- Housing at the left elbow of a robot arm. It holds the servo's front end, the forearm's pivot and the lower stop.
- Datum: elbow axis; x away from the shoulder, y down, z from the housing's inner side face across the arm.
- Arm plates: y ±15.5 to ±21.5, ending at x 5. Screws enter at x -40, z 5. From x -24 to their end the plates lie between z 11 and z 59, so the stop can pass beside the lower one.
- Servo: 30 mm wide, front at x 16, from z 10. Its ear rests at z 46, with screws at x 20.5, y ±9.
- Its lead leaves the front at z 16. The 10 x 4 mm plug must pass.
- Pivot: M5 insert, 6 mm across and 8 long, on the axis. 120 N acts 6 mm outside the face.
- Stop: a rubber bumper, 9 mm across and 5 high, meets the forearm's underside (30 mm off the axis) 44 mm from the elbow, at 60° down, with 95 N.
- Fixed parts near the forearm stay within 30 mm of the axis, apart from the stop.
- 20 a year.

Pocket, pivot, lead way and stop in one piece, 20 times a year, call for printing. PETG is tough enough for the stop. The piece is printed on its inner face, so the layers lie along the 9.7 mm wall that carries the pivot and the fin.

The shell is rounded to 30 mm about the axis and wraps the servo with 0.3 mm at its front. The fin reaches 64 mm below the axis and sets the bumper square to the forearm at 60°. From a root of 25 x 9.7 mm it narrows to about 11 mm near the bumper, where it sees about 4.5 MPa under 95 N.

The lead's window is 11.5 x 7 mm. Its roof slopes in so that it prints without support. A groove 9 mm wide shelters the lead while the housing slides over the servo.

The pivot is the weak spot. Its load stands 10 mm from the insert's middle, so the plastic sees up to about 21 MPa at the insert's end. That is near half its strength, and creep has to be tested.

The model, in FreeCAD:

```python
"""Left elbow nose."""

import math
import FreeCAD as App
import Part
from FreeCAD import Vector

Y = Vector(0, 1, 0)
T = 6  # plywood of the arm's plates; set to the measured thickness of each batch
EDGE_DEPTH = 11
PILOT_29 = 2.1
SERVO_BACK = 50
SERVO_FRONT = 16
SERVO_EAR = 9
SERVO_EAR_Z = 36
SERVO_HOLES = [(x, y) for x in (-SERVO_BACK - SERVO_EAR / 2, SERVO_FRONT + SERVO_EAR / 2) for y in (-9, 9)]
HORN_TOP = 61
LINK_GAP = 31  # between the upper arm's plates
ELBOW_X = 90
LINK_EDGE = [(-30, 33), (-12, 33), (-4, 29), (16, 29), (25, 36), (58, 36), (66, 24), (ELBOW_X + 5, 24)]
NOSE_R, NOSE_SIDE, NOSE_SCREW, LEAD_Y, LEAD_W = 30, 35, (50, 30), 19, 9
LEAD_PLUG = (10, 4)
LEAD_WINDOW = (LEAD_PLUG[0] + 1.5, LEAD_PLUG[1] + 3)
BUMPER_X = 44
BUMPER_H = 5
FORE_Y = 36
FORE_Z = 24
LIFT_RANGE = (-60, 60)


def polar(radius, angle, at=(0, 0)):
    return at[0] + radius * math.cos(math.radians(angle)), at[1] + radius * math.sin(math.radians(angle))


def swung(point, angle):
    return polar(point[1], angle + 90, polar(point[0], angle))


def contour(points):
    """A face through corners given as vectors."""
    return Part.Face(Part.makePolygon(points + points[:1]))


def peg(d, start, way, length):
    return Part.makeCylinder(d / 2, length, start, way)


def block(x0, x1, y0, y1, z0, z1):
    return Part.makeBox(x1 - x0, y1 - y0, z1 - z0, Vector(x0, y0, z0))


def disc(d, z0, z1, at=(0, 0)):
    return Part.makeCylinder(d / 2, z1 - z0, Vector(at[0], at[1], z0))


NOSE_WALL = NOSE_SIDE - (HORN_TOP - FORE_Y) - 0.3
NOSE_SEAT = NOSE_SIDE - (HORN_TOP - FORE_Y) + SERVO_EAR_Z
BUMPER_SEAT = -FORE_Z - T - BUMPER_H


def make_elbow_nose():
    """Wraps the servo's front and inner side, and holds the pivot screw. Drawn about the elbow axis, on its inner face, for the right elbow with y up; the left one is its mirror image, with y down."""
    half, high, lead = LINK_GAP / 2, LINK_GAP / 2 + T, NOSE_SIDE - LEAD_Y
    pad = [swung(p, LIFT_RANGE[0]) for p in ((BUMPER_X - 6, BUMPER_SEAT), (BUMPER_X + 6, BUMPER_SEAT), (BUMPER_X + 6, BUMPER_SEAT - 9))]
    jamb, eave = LEAD_WINDOW[0] / 2, lead + LEAD_WINDOW[1] / 2
    window = [(jamb, eave - LEAD_WINDOW[1]), (jamb, eave), (LEAD_W / 2, eave + jamb - LEAD_W / 2)]

    reach = math.sqrt(NOSE_R**2 - high**2)
    a, b = Vector(5.3, -high, 0), Vector(reach, -high, 0)
    c, d = Vector(reach, high, 0), Vector(5.3, high, 0)
    profile = Part.Wire([
        Part.LineSegment(a, b).toShape(),
        Part.Arc(b, Vector(NOSE_R, 0, 0), c).toShape(),
        Part.LineSegment(c, d).toShape(),
        Part.LineSegment(d, a).toShape(),
    ])
    nose = Part.Face(profile).extrude(Vector(0, 0, NOSE_SIDE + LINK_EDGE[-1][1]))
    nose = nose.cut(block(0, SERVO_FRONT + 0.3, -half, half, NOSE_WALL, 70))
    nose = nose.cut(block(0, NOSE_R + 1, -half, half, NOSE_SEAT, 70))

    # the fin carries the forearm's bumper
    corners = [(2, -half), pad[0], pad[1], (*pad[2], 3), (-23, -50, 10), (-23, -half)]
    fin = contour([Vector(p[0], p[1], 0) for p in corners]).extrude(Vector(0, 0, NOSE_WALL))
    for x, y, radius in (p for p in corners if len(p) == 3):
        middle = Vector(x, y, NOSE_WALL / 2)
        fin = fin.makeFillet(radius, [e for e in fin.Edges if e.CenterOfMass.distanceToPoint(middle) < 0.01])
    nose = nose.fuse(block(NOSE_SCREW[0] - ELBOW_X - 6, 6, -half, half, 0, NOSE_WALL))
    nose = nose.fuse(fin).removeSplitter()

    cuts = [disc(6, 0, NOSE_WALL)]
    cuts += [disc(PILOT_29 + 0.3, NOSE_SEAT - 12, NOSE_SEAT, p) for p in SERVO_HOLES[2:]]
    # the window passes the servo's plug; its roof slopes in to a bridge that prints
    outline = window + [(-y, z) for y, z in window[::-1]]
    cuts.append(contour([Vector(SERVO_FRONT, y, z) for y, z in outline]).extrude(Vector(NOSE_R, 0, 0)))
    cuts.append(block(SERVO_FRONT, SERVO_FRONT + 4.3, -LEAD_W / 2, LEAD_W / 2, lead, NOSE_SEAT))  # its lead lies here while the nose slides on
    for side in (-1, 1):
        cuts.append(peg(1.6, Vector(NOSE_SCREW[0] - ELBOW_X, side * half, NOSE_SIDE - NOSE_SCREW[1]), Y * -side, EDGE_DEPTH))
    for tool in cuts:
        nose = nose.cut(tool)
    return nose.removeSplitter()


result = make_elbow_nose().mirror(Vector(0, 0, 0), Y)
Part.show(result)
```
